Under the front edge of a scrubber's 6 mm steel floor plate, whose underside is 350 mm above the ground, two live copper charging bars for 36 V and 50 A have to be held apart and insulated; 300 machines are built a year. The bars are 114 mm wide and 22 mm high, centred 294 and 337 mm above the ground, and each is fed from behind by two brass posts of 10 mm, 18 mm either side of the middle and 38.2 mm long between bar and collar, which must always seat on the bar. If the machine jams in its dock it pushes on a bar with up to 1.04 kN, and the front gets wet.

Acetal insulates, takes up hardly any water and holds a thread, so one milled block does the whole job. It is as wide as the bars, 114 mm, and reaches from the floor plate down to 281 mm, just past the lower bar. Between the bars 21 mm of plastic face stays bare.

The depth is 38 mm, 0.2 mm less than the posts. The screws' clamping force then runs through metal and never through plastic, which would creep and loosen the joint. The four holes are 10.2 mm for easy posts.

Two M6 threads, 16 mm deep, hold the block from above. At 42 mm from the middle they pass well outside the posts. A jam at the lower bar gives 1,040 N × 56 mm = 58 N m. The block tips about its rear edge, 12 mm behind the screws, so each pulls 2.4 kN, about 12 MPa of shear in 14 mm of thread.

CAD program (OpenSCAD, mm):

```openscad
// Contact block.

$fn = 96;

PITCH = [[3, 0.5], [4, 0.7], [5, 0.8], [6, 1], [8, 1.25], [10, 1.5]];
CONTACT_SIZE = [114, 22, 13];
CONTACT_Z = [294, 337];
CONTACT_X = -667;
CONTACT_SCREWS = [-18, 18];
BLOCK_DEPTH = 38;
BLOCK_FOOT = 281;
BLOCK_SCREWS = [[-641, -42], [-641, 42]];
CONTACT_POST_HOLE = 10.2;
FLOOR_Z = 350;

height = FLOOR_Z - BLOCK_FOOT;
eps = 0.01;

// Round holes, to be cut from a profile.
module holes(d, points) {
    for (p = points)
        translate(p) circle(d = d);
}

// Blind tapped hole, down from the origin: the thread, and its drill some spare pitches deeper.
module tapped(d, depth, spare = 3) {
    pitch = lookup(d, PITCH);
    core = (d - pitch) / 2;
    end = depth + spare * pitch;
    rotate_extrude()
        polygon([
            [0, eps], [d / 2, eps], [d / 2, -depth],
            [core, -depth], [core, -end], [0, -end - 0.6 * core]
        ]);
}

difference() {
    rotate([90, 0, 90])
        linear_extrude(height = BLOCK_DEPTH)
            difference() {
                translate([-CONTACT_SIZE[0] / 2, BLOCK_FOOT])
                    square([CONTACT_SIZE[0], height]);
                holes(CONTACT_POST_HOLE, [for (z = CONTACT_Z, y = CONTACT_SCREWS) [y, z]]);
            }
    for (s = BLOCK_SCREWS)
        translate([s[0] - CONTACT_X, s[1], FLOOR_Z])
            tapped(6, 16);
}
```
